Within a robot's wrist, this gear and its shaft carry the tool axis's drive from a bevel gear across to a train of spur gears. All stations run along its axis from the bevels' common apex. The bevel, splined with 22 teeth of module 0.5 at 25° pressure angle and bored out to 12.2 mm over its last 1.5 mm, sits from 14.5 to 27.5 mm, with a 0.5 mm shim behind it; two bearings of 12 × 28 × 8 mm lie at 28 to 36 and 62 to 70 mm with a spacer between them, and the whole stack must be clamped without play. The next gear has 22 teeth of module 2 on an axis 42 mm away, from 74 to 86 mm. The fixed sleeve round the bearings ends at 71 mm. Peak torque is 21.5 N m at about 2,200 rpm, in grease. The maker can't grind tooth flanks; 2,000 a year.

Centres of 42 mm with a 22-tooth mate ask for 20 teeth of module 2. Gear and shaft are one piece of 16MnCr5, which saves a key and its play.

A 17 mm collar behind the teeth bears on the second bearing. From the other end an M5 screw clamps bevel, shim, bearings and spacer against it, so nothing floats.

Only the head is case hardened; spline and thread stay soft. The 12 mm journal is ground, but the flanks run as quenched, with 0.06 mm taken off the teeth for growth. The teeth are 12 mm wide and start 3 mm clear of the sleeve.

The weakest section is the 9.7 mm neck where the spline's hob runs out, with the M5 hole inside it. Peak torque makes about 130 MPa there in shear.

The part in CadQuery (millimetres):

```python
"""Cross gear."""

import math
import cadquery as cq

SPLINE_ANGLE = 25
TOE = 14.5
SHAFT_BEARINGS = (28, 62)
EDGE = 0.5

# spur teeth, and what comes off their thickness for backlash
MODULE, COUNT, START, END = 2, 20, 74, 86
PLAY = 0.06
TIPS = MODULE * (COUNT + 2)

# involute spline, its stations on the shaft, and the play that comes off the shaft's teeth
SPLINE_MODULE, SPLINE_COUNT = 0.5, 22
SPLINE_START, SPLINE_END = TOE + 0.5, 21
SPLINE_PLAY = 0.03
SPLINE_TIPS = 11.8
SPLINE_NECK = 9.7  # the diameter into which the hob runs out

JOURNAL = 12
SHOULDER = 17
THREAD, PITCH, DEEP = 5, 0.8, 13


def polar(radius, angle):
    return radius * math.cos(math.radians(angle)), radius * math.sin(math.radians(angle))


def flank(module, count, low, high, play, angle=20):
    """Points (radius, degrees from the middle of the gap) up an involute flank; low and high in modules from the pitch circle."""
    pitch = module * count / 2
    base = pitch * math.cos(math.radians(angle))

    def roll(r):
        a = math.acos(min(base / r, 1))
        return math.tan(a) - a

    radii = [pitch + module * (low + (high - low) * k / 6) for k in range(7)]
    return [(r, math.degrees((math.pi * module / 2 + play) / (2 * pitch) + roll(r) - roll(pitch))) for r in radii]


def flanks(count, side):
    """All flanks in turn, anticlockwise, with a tooth on +x."""
    return [[polar(r, (k - s / 2) * 360 / count + s * a) for r, a in side[::s]] for k in range(count) for s in (1, -1)]


def toothed_prism(count, side, start, end):
    curves = flanks(count, side)
    outline = cq.Workplane("XY", origin=(0, 0, start)).moveTo(*curves[0][0])
    for curve, following in zip(curves, curves[1:]):
        outline = outline.spline(curve[1:], includeCurrent=True).lineTo(*following[0])
    return outline.spline(curves[-1][1:], includeCurrent=True).close().extrude(end - start)


# turned blank, with its outside corners chamfered
seat, neck, journal, shoulder, tip = (d / 2 for d in (SPLINE_TIPS, SPLINE_NECK, JOURNAL, SHOULDER, TIPS))
neck_end, journal_end = SHAFT_BEARINGS[0] - 1, SHAFT_BEARINGS[1] + 8
seat_edge, journal_edge = (seat - neck) / 2.5, (journal - neck) / 2.5
blank = (
    cq.Workplane("XZ")
    .polyline([
        (0, SPLINE_START),
        (seat - EDGE, SPLINE_START),
        (seat, SPLINE_START + EDGE),
        (seat, SPLINE_END - seat_edge),
        (seat - seat_edge, SPLINE_END),
        (neck, SPLINE_END),
        (neck, neck_end),
        (journal - journal_edge, neck_end),
        (journal, neck_end + journal_edge),
        (journal, journal_end),
        (shoulder - EDGE, journal_end),
        (shoulder, journal_end + EDGE),
        (shoulder, START),
        (tip - EDGE, START),
        (tip, START + EDGE),
        (tip, END - EDGE),
        (tip - EDGE, END),
        (0, END),
    ])
    .close()
    .revolve(360, (0, 0, 0), (0, 1, 0))
)

# spur teeth
teeth = toothed_prism(COUNT, flank(MODULE, COUNT, -1.25, 1.02, PLAY), SPLINE_START - 1, END + 1)
gear = blank.intersect(teeth)

# tapped hole in the shaft's end
thread = (
    cq.Workplane("XY", origin=(0, 0, SPLINE_START))
    .circle(THREAD / 2)
    .extrude(DEEP)
    .faces(">Z")
    .workplane()
    .circle((THREAD - PITCH) / 2)
    .extrude(2 * PITCH)
)

# gaps between the spline's teeth
spline_side = flank(SPLINE_MODULE, SPLINE_COUNT, -1.25, 0.95, SPLINE_PLAY, SPLINE_ANGLE)
gaps = (
    cq.Workplane("XY", origin=(0, 0, SPLINE_START))
    .circle(SPLINE_TIPS / 2 + SPLINE_MODULE)
    .extrude(SPLINE_END - SPLINE_START)
    .cut(toothed_prism(SPLINE_COUNT, spline_side, SPLINE_START, SPLINE_END))
)

result = gear.cut(thread).cut(gaps)
```
